- Joins a layer gripper, 500 kg together with its layer, to the steel neck by which a robot carries it.
- Datum: the tool axis; x points to the front, along the beams.
- Above: the neck's foot, 152 mm across, with twelve M12 threads on a 124 mm circle, the first at the front, and two 10 mm dowel holes at a radius of 62 mm, 75° to each side of the front.
- Round the neck: the rotor of a slip ring, 246 mm across, with M6 threads at (±99, ±57).
- Below: two profile beams, 40 mm wide, at ±125 mm, with M8 slot nuts.
- The neck's own twelve M12 screws, on a 180 mm circle, the first 15° from the front, with heads of 18 mm, are driven upward through this part.
- Load: 10 kN downward in hard braking, and 2.4 kN m about the axis.
- 300 a year.

All its neighbours are flat, so the adapter is a flat plate, laser-cut from 6061 and drilled in a jig.

Each beam hangs with 5 kN, 63 mm outside the neck's screws, and bends the plate with 315 N m. Less its holes, a section there is at least 300 mm wide. At 15 mm thick it has 11,250 mm³ and sees 28 MPa.

The plate is 290 mm across, to the beams' outer edges, and 400 mm long. That length spreads sixteen M8 along the beams, 625 N each, so that the slots' lips are loaded lightly.

Twelve holes of 22 mm let the heads and the driver of the neck's upper screws through, so the finished gripper can be bolted on from below. The two dowels stand unevenly round the circle, and the plate fits the neck one way only. An 80 mm hole in the middle saves weight.

CAD program (build123d, mm):

```python
"""Adapter plate."""

import math
from typing import NamedTuple
from build123d import *

STOCK = 3  # on cast faces that are machined
LEAD_IN = 1
PITCH = {3: 0.5, 4: 0.7, 5: 0.8, 6: 1, 8: 1.25, 10: 1.5, 12: 1.75, 16: 2, 20: 2.5, 24: 3}
TAP_DRILL = {3: 2.5, 4: 3.3, 5: 4.2, 6: 5, 8: 6.8, 10: 8.5, 12: 10.2, 16: 14, 20: 17.5, 24: 21}
CLEARANCE = {3: 3.4, 4: 4.5, 5: 5.5, 6: 6.6, 8: 9, 10: 11, 12: 13.5, 16: 17.5, 20: 22}
SINK_D = {6: 11, 8: 15, 10: 18, 12: 20, 16: 26, 20: 33}
TOOL_DOWEL_D, TOOL_DOWEL_DEPTH = 10, 10.5
TOOL_CIRCLE = 180


def top(z, x=0, y=0):
    return Plane((x, y, z), x_dir=(1, 0, 0), z_dir=(0, 0, 1))


def polar(r, angle):
    return r * math.cos(math.radians(angle)), r * math.sin(math.radians(angle))


def ring(d, count, first=0):
    return [polar(d / 2, first + 360 * k / count) for k in range(count)]


def corners(w, h):
    return [(w / 2, h / 2), (-w / 2, h / 2), (-w / 2, -h / 2), (w / 2, -h / 2)]


class Holes(NamedTuple):
    """Like holes in one face, whose normal points out of the metal."""

    face: Plane
    points: list
    d: float
    depth: float
    thread: int = 0
    thread_depth: float = 0
    sink_d: float = 0
    sink_depth: float = 0
    through: bool = True
    reamed: bool = False
    cone_d: float = 0

    @property
    def pilot(self):
        return self.d - 0.5 if self.reamed else self.d

    @property
    def pitch(self):
        return PITCH[self.thread] if self.d == TAP_DRILL[self.thread] else self.thread - self.d


class Seat(NamedTuple):
    """Bores (d, depth) on one axis. A depth of 0 faces the cast stock off."""

    face: Plane
    steps: list
    through: bool = False


class Flat(NamedTuple):
    """The floor of a milled pocket, or a milled face, with all that stands on it up to height."""

    face: Plane
    length: float
    width: float
    height: float = STOCK + 1
    corner: float = 10


def cleared(face, points, m, depth, sunk=0, sink_d=0):
    return Holes(face, points, CLEARANCE[m], depth, sink_d=(sink_d or SINK_D[m]) if sunk else 0, sink_depth=sunk)


def dowelled(face, points, d, depth, through=False):
    return Holes(face, points, d, depth, through=through, reamed=True)


def polygon(points):
    """A face from corners (u, v), or (u, v, radius) where they are rounded."""
    edges, ends = [], []
    for before, corner, after in zip([points[-1], *points], points, [*points[1:], points[0]]):
        here = Vector(corner[:2])
        a, b = (Vector(before[:2]) - here).normalized(), (Vector(after[:2]) - here).normalized()
        radius, half = corner[2] if len(corner) > 2 else 0, math.radians(a.get_angle(b)) / 2
        reach = radius / math.tan(half)
        ends.append((here + a * reach, here + (a + b).normalized() * (radius / math.sin(half) - radius) if radius else None, here + b * reach))
    for (start, middle, end), following in zip(ends, [*ends[1:], ends[0]]):
        if middle is not None:
            edges.append(Edge.make_three_point_arc(start, middle, end))
        if (following[0] - end).length > 1e-6:
            edges.append(Edge.make_line(end, following[0]))
    face = Face(Wire(edges))
    return face if face.normal_at().Z > 0 else -face


def oblong(w, h, r=0, at=(0, 0)):
    return polygon([(at[0] + u, at[1] + v, r) for u, v in corners(w, h)])


def disc(d, at=(0, 0)):
    return Face(Wire.make_circle(d / 2, top(0, *at)))


def turned(profile, face=Plane.XY, mode=Mode.ADD):
    """Revolves a profile (r, z) about a face's normal."""
    with BuildSketch(Plane(face.origin, x_dir=face.x_dir, z_dir=-face.y_dir)) as half:
        add(polygon(profile))
    return revolve(half.sketch, Axis(face.origin, face.z_dir), mode=mode)


def prism(outline, face, amount, mode=Mode.ADD, both=False):
    """Extrudes one outline, or several, from a face."""
    with BuildSketch(face) as sketch:
        add(outline)
    return extrude(sketch.sketch, amount, dir=face.z_dir, both=both, mode=mode)


def cutter(profile):
    return Solid.revolve(Plane.XZ * polygon(profile), 360, Axis.Z)


def machine(features):
    """Cuts seats, flats and holes out of the part that is being built."""
    for feature in features:
        if isinstance(feature, Flat):
            prism(oblong(feature.length, feature.width, feature.corner), feature.face, feature.height, Mode.SUBTRACT)
        elif isinstance(feature, Seat):
            profile, level = [(0, STOCK + 1)], STOCK + 1
            for d, depth in feature.steps:
                mouth = min(level, 0)
                if depth + mouth > 2 * LEAD_IN:
                    profile += [(d / 2 + LEAD_IN, z) for z in sorted({level, mouth}, reverse=True)] + [(d / 2, mouth - LEAD_IN)]
                else:
                    profile.append((d / 2, level))
                profile.append((d / 2, level := -depth))
            turned([*profile, (0, level)], feature.face, Mode.SUBTRACT)
        else:
            steps = [(d, depth) for d, depth in ((feature.sink_d, feature.sink_depth), (feature.thread, feature.thread_depth)) if d]
            if not steps or steps[-1][1] < feature.depth:
                steps.append((feature.d, feature.depth))
            profile, level = [(0, 0)], 0
            for d, depth in steps:
                profile += [(d / 2, level), (d / 2, level := -depth)]
            if feature.cone_d:
                profile[1:2] = [(feature.cone_d / 2, 0), (feature.d / 2, (feature.d - feature.cone_d) / 2)]
            if feature.reamed and not feature.through:
                profile.append((feature.pilot / 2, level))
            drill = cutter([*profile, (0, level - (0 if feature.through else 0.3 * feature.pilot))])
            add([feature.face.location * Pos(*point) * drill for point in feature.points], mode=Mode.SUBTRACT)


def plate(outline, thickness, cuts=(), windows=()):
    with BuildPart() as piece:
        with BuildSketch():
            add(outline)
            for window in windows:
                add(window, mode=Mode.SUBTRACT)
        extrude(amount=thickness)
        machine(cuts)
    return piece.part


TOOL_BOLTS = ring(TOOL_CIRCLE, 12, 15)
CELL = 40
SPINE_Y = 125
ADAPTER_T = 15
SPOOL_BOLTS = ring(124, 12)
SPOOL_DOWELS = [polar(62, angle) for angle in (-75, 75)]  # uneven, so that the plate fits one way only
UNION_BOLTS = corners(198, 114)
ADAPTER_BOLTS = [p for x in (60, 100, 140, 180) for p in corners(2 * x, 2 * SPINE_Y)]
ADAPTER_CUTS = [
    *(cleared(top(ADAPTER_T), points, m, ADAPTER_T) for points, m in ((ADAPTER_BOLTS, 8), (SPOOL_BOLTS, 12), (UNION_BOLTS, 6))),
    dowelled(top(ADAPTER_T), SPOOL_DOWELS, TOOL_DOWEL_D, TOOL_DOWEL_DEPTH),
]

windows = [*(disc(22, p) for p in TOOL_BOLTS), disc(80)]  # the ring of large holes lets a driver through

result = plate(oblong(400, 2 * SPINE_Y + CELL, 15), ADAPTER_T, ADAPTER_CUTS, windows)
```
